Cables run through the middle of an oil-filled gear case, and something must keep the two apart. That is this part's job.

Take the case's outer face as zero and measure inward. A lip seal for a 55 mm shaft sits in the case from 0 to 8 mm. From 106 to 126 mm there is a socket, 55 mm across, in the end of a hollow shaft; beyond it the shaft's bore is 50 mm. Between seal and socket the narrowest passage is 64 mm across. A rubber cable grommet for a 50 mm bore plugs in from outside.

The part turns with the shaft, through about 95 degrees at up to 111 degrees/s. It carries no load apart from the seal's drag and the cables' pull. One per robot, 200 a year.

A plain steel tube does this. Its bore is 50 mm, the same as the shaft's, so the cables meet no step and the grommet fits. The outside is 55.08 mm: it presses into the shaft's socket with 0.08 mm of interference, so the tube turns with the shaft and closes the joint against oil. The same diameter runs under the lip seal.

The wall is 2.5 mm. Its one real load is the press fit: 0.08 mm on 55 mm is 0.15%, or some 300 MPa in a socket that hardly gives, and S235 yields at 235 MPa. So the wall yields a little in the socket. It still presses outward with 235 × 2.5 / 27.5 = 21 MPa, which is ample against the seal's drag.

The length is 129 mm. That fills the 20 mm socket to its floor, passes the seal and leaves 3 mm standing out of the case. Both ends have 0.8 mm chamfers, which lead the tube into the socket. They are too short for the seal: they take the end down to 53.5 mm, and a lip for a 55 mm shaft wants about 51 mm to start on. So the seal goes on after the tube, over a thin tapered fitting sleeve on the tube's end.

I start from drawn S235 tube and turn it, since the press fit and the seal need a truer outside than the tube has as drawn. It is then zinc plated. Last, the outside, which was turned 0.2 mm over size, is plunge ground to 55.08 mm and Ra 0.2 to 0.8 µm. That takes the zinc off it: zinc is too soft to run under a lip, and the fine spiral that turning leaves can pump oil past one. The bare steel is soft too, but at 53 mm/s in clean oil it will do.

The part in CadQuery (millimetres):

```python
"""Elbow cable tube. Z runs inward from the tube's outer end, which stands 3 mm outside the case's outer face."""

import cadquery as cq

PRESS = 0.04
SMALL_SEAT = 20
GEAR_FACE = 0
ELBOW_CASE_FACE = -89
SHAFT_BORE = 25

ELBOW_OUTPUT = GEAR_FACE + SMALL_SEAT
ELBOW_TUBE_RADIUS = 27.5

tube = (
    cq.Workplane("XY")
    .circle(ELBOW_TUBE_RADIUS + PRESS)
    .circle(SHAFT_BORE)
    .extrude(ELBOW_OUTPUT + 17 - ELBOW_CASE_FACE + 3)
    .edges("%CIRCLE")
    .chamfer(0.8)
)

result = tube
```
